The front of a drill unit has a tall opening, behind which a ball screw moves the quill. A cover must keep chips off the screw and fingers out, and come off when the ball nut is greased.

Datum: lower edge and middle of the housing's machined front face.

- Face: 342 mm high, flat over a width of 124 mm.
- Opening: 24 mm wide from 29 mm up, 60 mm wide from 52 mm up, and open to the top of the face.
- Threads in the face: M5 at 45 mm to each side, 22 and 322 mm up.
- A plate on top of the housing overhangs the face by 7 mm.
- The moving parts stay at least 6 mm behind the face.
- Dry steel chips; no load but a hand leaning on it.
- Yearly need: 12.

Since nothing behind the opening comes nearer than 6 mm to the face, a flat plate is enough and needs no bend or box. I laser-cut it from 3 mm S235 and powder coat it.

It is 116 × 336 mm. That laps the face by 28 mm on each side of the wide opening and by 25 mm below the narrow one, so a leaning hand presses the plate onto the face along both sides, not only on its screws. The plate keeps 4 mm inside the flat's edges. At the top it ends 2 mm under the overhanging plate, so it can be lifted straight off forward without touching anything else.

Four 5.5 mm holes match the M5 threads. They are laser-cut with the outline, so the part is finished in one cut apart from its coating. The corners are rounded by 4 mm.

The part in CadQuery (millimetres):

```python
"""Pocket cover.

x (forward) and y are measured from the quill's axis, z from the floor.
The brief's datum, the lower edge and middle of the housing's front face, lies at (105, 0, 1508).
"""

import cadquery as cq

CLEAR = {3: 3.4, 4: 4.5, 5: 5.5, 6: 6.6, 8: 9, 10: 11, 12: 13.5, 16: 17.5}

HOUSING_Z = 1508
HOUSING_TOP = 1850
HOUSING_FRONT = 105
POCKET_SCREWS = [(y, z) for y in (-45, 45) for z in (1530, 1830)]

bottom, top = HOUSING_Z + 4, HOUSING_TOP - 2

cover = (
    cq.Workplane("YZ", origin=(HOUSING_FRONT, 0, 0))
    .moveTo(0, (bottom + top) / 2)
    .rect(116, top - bottom)
    .extrude(3)
    .edges("|X")
    .fillet(4)
    .pushPoints(POCKET_SCREWS)
    .circle(CLEAR[5] / 2)
    .cutBlind(3)
)

result = cover
```
